We need the lower half of a tilting camera housing for a toy quadcopter, 20,000 a year. Datum: the joint with the upper half, at the middle of its front edge.

The upper half is 36 mm wide, 51 mm long and has 7 mm cut corners. Its screw bosses are at ±11.5 mm, 5.7 and 44.5 mm back; 2 x 8 mm screws with 3.8 mm heads come from below and should rise 5.5 mm past the joint. A sensor board fills the section from 9.2 to 10.4 mm back and carries the front bezel, so it must not move either way. An M3 nut, 24 mm back and 10 mm to the right, must not drop; its lowest corner is 8.8 mm above the joint. A card holder, 14 mm wide, dips 0.4 mm below the joint at the back. The electronics reach 16.6 mm below the joint and give off 1 W. Flown on dry days.

This half closes the box, and its inner ribs hold what the screws do not. It is ABS with 1.2 mm walls, 18 mm deep.

Four screw columns, 6.6 mm across at the joint, have wells from below. The heads seat 2.5 mm under the joint, so an 8 mm screw rises the required 5.5 mm. At the joint the front columns stand 0.2 mm ahead of the sensor board and two ribs 0.2 mm behind it; the draft nearly closes both gaps toward the floor. Board and bezel are trapped there without further screws.

A thin post rises 8.65 mm above the joint, just under the nut. It is only about 2 mm thick at its top, so a rib ties it to the side wall up to the joint.

For the 1 W there are seven vents in each side, open at the joint, and eight slots in the floor. All lie along the mould's opening. Shallow panels are sunk into the lower corners.

The model, in FreeCAD:

```python
"""Camera bottom. The brief's datum lies at (0, -26, 51); +y is back, +z up and -x right, looking ahead."""

import FreeCAD as App
import Part
from FreeCAD import Vector
from math import radians, tan

WALL = 1.2  # of the case
CORNER_R = WALL / 2
DRAFT = 1.0
CLEAR_D = 2.3
WELL_D = 4.6
NUT_H = 2.4
TILT_Y = -2
TILT_Z = 63
LUG = (15, 13)
LUG_PAD = LUG[0] / 2
CHEEK_X = LUG_PAD + 0.05
TILT_NUT_X = -CHEEK_X - WALL
TILT_NUT_ROOM = 6.7
CAMERA_Z, CAMERA_W, CAMERA_CORNER, CAMERA_FRONT, CAMERA_BACK = 51, 36, 7, -26, 25
CASE_SCREWS, CASE_SCREW_Z = [(x, y) for x in (-11.5, 11.5) for y in (-20.3, 18.5)], 48.5
CASE_VENT_Y, CASE_VENT_PITCH, CASE_VENT_W = -13, 4.3, 1.6
CASE_PANEL, CASE_PANEL_AT, CASE_PANEL_DEPTH = (3.4, 29), (14.2, -2.5), 0.35
CARD_HOLDER = (14, 1.8, 14)
CARD_Z = 0.5
SENSOR_Y = -16.8
SENSOR_T = 1.2


def slope(angle):
    return tan(radians(angle))


def peg(d, z0, z1, spots=((0, 0),), draft=DRAFT):
    """Round bosses or cored holes: d across at z0, narrowing by the draft toward z1."""
    height = abs(z1 - z0)
    end_r = d / 2 - height * slope(draft)
    return [Part.makeCone(d / 2, end_r, height, Vector(x, y, z0), Vector(0, 0, 1 if z1 > z0 else -1)) for x, y in spots]


def bore(d, z0, z1, spots=((0, 0),)):
    return [Part.makeCylinder(d / 2, z1 - z0, Vector(x, y, z0)) for x, y in spots]


def block(length, width, z0, z1, spots=((0, 0),), draft=DRAFT):
    """Ribs, pads or pockets: length by width at z0, narrowing by the draft toward z1."""
    wires = []
    for z, less in ((z0, 0), (z1, 2 * abs(z1 - z0) * slope(draft))):
        x, y = (length - less) / 2, (width - less) / 2
        wires.append(Part.makePolygon([Vector(-x, -y, z), Vector(x, -y, z), Vector(x, y, z), Vector(-x, y, z), Vector(-x, -y, z)]))
    one = Part.makeLoft(wires, True, True)
    return [one.translated(Vector(x, y, 0)) for x, y in spots]


def octagon(y, inset):
    """The camera's section; its sides lean in from the seam."""
    half, flat, lean = CAMERA_W / 2 - inset, CAMERA_W / 2 - CAMERA_CORNER - 0.41 * inset, 0.6
    right = [(flat, -half), (half - lean, -flat), (half, 0), (half - lean, flat), (flat, half)]
    points = [Vector(x, y, CAMERA_Z + z) for x, z in right + [(-x, -z) for x, z in right]]
    return Part.makePolygon(points + points[:1])


def case_form(inset=0):
    """The lower half of the camera's case; with an inset, the rounded room inside."""
    front, seam = CAMERA_FRONT - 3 * bool(inset), CAMERA_Z - bool(inset)
    length = CAMERA_BACK - inset - front
    rows = ((front, inset), (CAMERA_BACK - 3 - 0.4 * inset, inset), (CAMERA_BACK, 3 + 1.4 * inset))
    form = Part.makeLoft([octagon(y, step) for y, step in rows], True, True)
    form = form.common(block(2 * CAMERA_W, length, seam, CAMERA_Z + CAMERA_W, [(0, front + length / 2)], 0.6)[0])
    if inset:
        edges = [e for e in form.Edges if e.CenterOfMass.y > CAMERA_FRONT and e.CenterOfMass.z > CAMERA_Z + 1]
        form = form.makeFillet(CORNER_R, edges)
    return form.mirror(Vector(0, 0, CAMERA_Z), Vector(0, 0, 1))


def case_vents(numbers):
    spots = [(x, CASE_VENT_Y + k * CASE_VENT_PITCH) for x in (-CAMERA_W / 2, CAMERA_W / 2) for k in numbers]
    return block(2 * WALL + 1.8, CASE_VENT_W + 0.2, CAMERA_Z, CAMERA_Z - 8, spots)


def sensor_stops():
    """Ribs behind the sensor board."""
    return block(6, 1, CAMERA_Z - 0.3, CAMERA_Z - CAMERA_W, [(x, SENSOR_Y + SENSOR_T + 0.7) for x in (-15.5, 15.5)], -0.6)


def card_window():
    """The holder of the microSD card, 11 x 1, ends flush with the back, where a fingertip clicks the card in and out."""
    return block(CARD_HOLDER[0] + 0.4, 6, CAMERA_Z, CAMERA_Z + CARD_Z - (CARD_HOLDER[1] / 2 + 0.2), [(0, CAMERA_BACK)])


low, post_x = CAMERA_Z - CAMERA_W / 2, TILT_NUT_X - NUT_H / 2
outside = case_form()

ribs = peg(WELL_D + 2, CAMERA_Z, low, CASE_SCREWS, -0.6)
ribs += sensor_stops()
ribs += block(-2 * post_x, 0.9, CAMERA_Z - 0.3, low, [(2 * post_x, TILT_Y)], -0.55)
inside = ribs[0].multiFuse(ribs[1:]).common(case_form(WALL / 2))

panels = block(*CASE_PANEL, low, CAMERA_Z, [(side * CASE_PANEL_AT[0], CASE_PANEL_AT[1]) for side in (-1, 1)], 0)
panels = [panel.cut(outside.translated(Vector(0, 0, CASE_PANEL_DEPTH))) for panel in panels]

case = outside.cut([case_form(WALL)] + panels)
case = case.fuse(inside)
case = case.fuse(peg(2.5, low + WALL / 2, TILT_Z - TILT_NUT_ROOM / 2, [(post_x, TILT_Y)], 0.6)[0])  # shuts the trap of the tilt nut
case = case.cut(card_window())
case = case.cut(peg(WELL_D - 0.3, CASE_SCREW_Z, low - 1, CASE_SCREWS, -0.6))
case = case.cut(bore(CLEAR_D, CASE_SCREW_Z, CAMERA_Z, CASE_SCREWS))
case = case.cut(case_vents(range(7)))
case = case.cut(block(13, CASE_VENT_W, low - 1, low + WALL + 1, [(0, -16 + k * CASE_VENT_PITCH) for k in range(8)], 0))

result = case.removeSplitter()
Part.show(result)
```
